Inside the robot's dry drum, the battery's socket and a leak probe need a fixed place under the electronics tray. Take the drum's axis and the tray's underside as datum, x right, y aft, z up.

- **Tray:** 1.9 mm thick, with 3.4 mm holes at (-14, -62.5) and (6, -62.5).
- **Socket:** body 10.2 × 5.2 × 10 mm, centred at (6, -73), mouth facing down at z = -32, wires leaving upward.
- **Leak probe:** 12 × 6 × 4 mm, centred at (-30, -62.5). Its underside must hang at z = -65.5, 1 mm above the drum's floor.
- **Room:** inside a radius of 81 mm and ahead of y = -58, where a sensor stands.

The crew plugs the battery in from below by feel; allow 50 N of push or pull. We need ten a year.

The two units hang at different depths from one tray, so I join them in one bracket: a 12 mm deep bar with a short column for the socket and a long leg for the probe. Sintered PA12 makes this shape in one piece without tooling, and it insulates.

The body is 8 mm thick in y, which takes the pilots for two 2.9 mm tapping screws driven down through the tray. The inner corners have 4 mm radii, because the long leg would otherwise start at a sharp notch.

The socket sits in a pocket with 0.2 mm of play all round and is glued. Above it the opening narrows to 9.2 × 4 mm. That leaves a shoulder of about 16 mm², which takes the 50 N push at 3 MPa, while the wires still pass. The leg ends at z = -61.5, so the probe glued under it hangs at the right height.

The model, in build123d:

```python
"""Socket holder."""

from functools import cache
from typing import NamedTuple
from build123d import *

SIDES = (1, -1)  # right, left
UP = (0, 0, 1)
DOWN = (0, 0, -1)
ON_FLOOR = (Align.CENTER, Align.CENTER, Align.MIN)
TAPPING_PILOT = 2.3  # for 2.9 tapping screws


class Bore(NamedTuple):
    """A drilled hole: its mouth, the way into the work, and what follows the drill."""
    at: tuple
    way: tuple
    d: float
    depth: float
    through: bool = True
    thread: float = 0
    thread_depth: float = 0
    sink: float = 0
    reamed: bool = False


def plain(spots, way, d, depth, **more):
    return [Bore(tuple(at), tuple(way), d, depth, **more) for at in spots]


def level(spots, z):
    return [(x, y, z) for x, y in spots]


HULL_Z = 43
RIB_Z1 = 67
CAP_T = 3.5
LOW_FLANGE_T = 3
LOW_CAP_Z = HULL_Z - LOW_FLANGE_T
TRAY_Z = HULL_Z + RIB_Z1
LEAK_PROBE, LEAK_PROBE_AT, LEAK_PROBE_GAP = (12, 6, 4), (-30, -62.5), 1
LEAK_PROBE_Z = LOW_CAP_Z + CAP_T + LEAK_PROBE_GAP - TRAY_Z
XT30 = (10.2, 5.2, 10)
SOCKET_AT = (6, -73)
SOCKET_DROP = 32
HOLDER_T, HOLDER_BAR_H, HOLDER_WALL, HOLDER_SPOTS = 8, 12, 2, [(x, LEAK_PROBE_AT[1]) for x in (-14, 6)]


def bore(holes):
    """Cuts the holes from the part that is being built."""
    cutters = []
    for h in holes:
        mouth = h.sink or h.thread or h.d
        start = -1 if h.through or mouth > h.d else 0
        steps = [(mouth, start)]
        if h.sink:
            steps += [(mouth, 0), (h.d, (mouth - h.d) / 2)]
        if h.thread:
            steps += [(mouth, h.thread_depth)] + [(h.d, h.thread_depth)] * (h.thread_depth < h.depth)
        if h.thread_depth < h.depth:
            steps += [(h.d, h.depth)]
        section = Face(Wire.make_polygon([(d / 2, 0, z) for d, z in [(0, start)] + steps + [(0, h.depth)]]))
        cutters.append(Plane(h.at, z_dir=h.way) * Solid.revolve(section, 360, Axis.Z))
    add(cutters, mode=Mode.SUBTRACT)


def shape(points, radius=0.0):
    """A polygon, whichever way round its points run, with rounded corners if a radius is given."""
    area = sum(a[0] * b[1] - a[1] * b[0] for a, b in zip(points, points[1:] + points[:1]))
    with BuildSketch(mode=Mode.PRIVATE) as s:
        Polygon(*(points if area > 0 else points[::-1]), align=None)
        if radius:
            fillet(s.vertices(), radius)
    return s.sketch


def front(y):
    """The plane across the robot at y, drawn in x and z; a positive extrusion runs forward."""
    return Plane.XZ.offset(-y)


def span(x, y, z, mode=Mode.ADD):
    """A block between two values on each axis."""
    with Locations((min(x), min(y), min(z))):
        Box(abs(x[1] - x[0]), abs(y[1] - y[0]), abs(z[1] - z[0]), align=Align.MIN, mode=mode)


def hollows(sketch):
    """The corners at which a sketch's outline turns inward."""
    face = sketch.faces()[0]
    edges = face.outer_wire().order_edges()
    turns = [(a @ 1, (a % 1).get_signed_angle(b % 0, Vector(UP))) for a, b in zip(edges, edges[1:] + edges[:1])]
    path = [e @ t for e in edges for t in (0, 0.25, 0.5, 0.75)]
    way = sum(a.X * b.Y - a.Y * b.X for a, b in zip(path, path[1:] + path[:1]))
    return [face.vertices().sort_by_distance(at)[0] for at, turn in turns if abs(turn) > 3 and turn * way < 0]


@cache
def make_socket_holder():
    """Origin: on the hull's axis, at the tray's underside."""
    (probe_x, y), (socket_x, socket_y), (width, depth, height) = LEAK_PROBE_AT, SOCKET_AT, XT30
    x0, x1, x2, x3 = probe_x - LEAK_PROBE[0] / 2, probe_x + LEAK_PROBE[0] / 2, *(socket_x - s * (width / 2 + HOLDER_WALL) for s in SIDES)
    foot, top = LEAK_PROBE_Z + LEAK_PROBE[2], height + HOLDER_WALL - SOCKET_DROP
    with BuildPart() as p:
        with BuildSketch(front(y)) as s:
            add(shape([(x0, 0), (x3, 0), (x3, -SOCKET_DROP), (x2, -SOCKET_DROP), (x2, -HOLDER_BAR_H), (x1, -HOLDER_BAR_H), (x1, foot), (x0, foot)]))
            fillet(hollows(s.sketch_local), 4)
        extrude(amount=HOLDER_T / 2, both=True)
        span((x2, x3), (socket_y - depth / 2 - HOLDER_WALL, y), (-SOCKET_DROP, top))
        with Locations((socket_x, socket_y, -SOCKET_DROP)):
            Box(width + 0.4, depth + 0.4, height, align=ON_FLOOR, mode=Mode.SUBTRACT)
            Box(width - 1, depth - 1.2, height + HOLDER_WALL, align=ON_FLOOR, mode=Mode.SUBTRACT)
        bore(plain(level(HOLDER_SPOTS, 0), DOWN, TAPPING_PILOT, 9.5, through=False))
    return p.part


result = make_socket_holder()
```
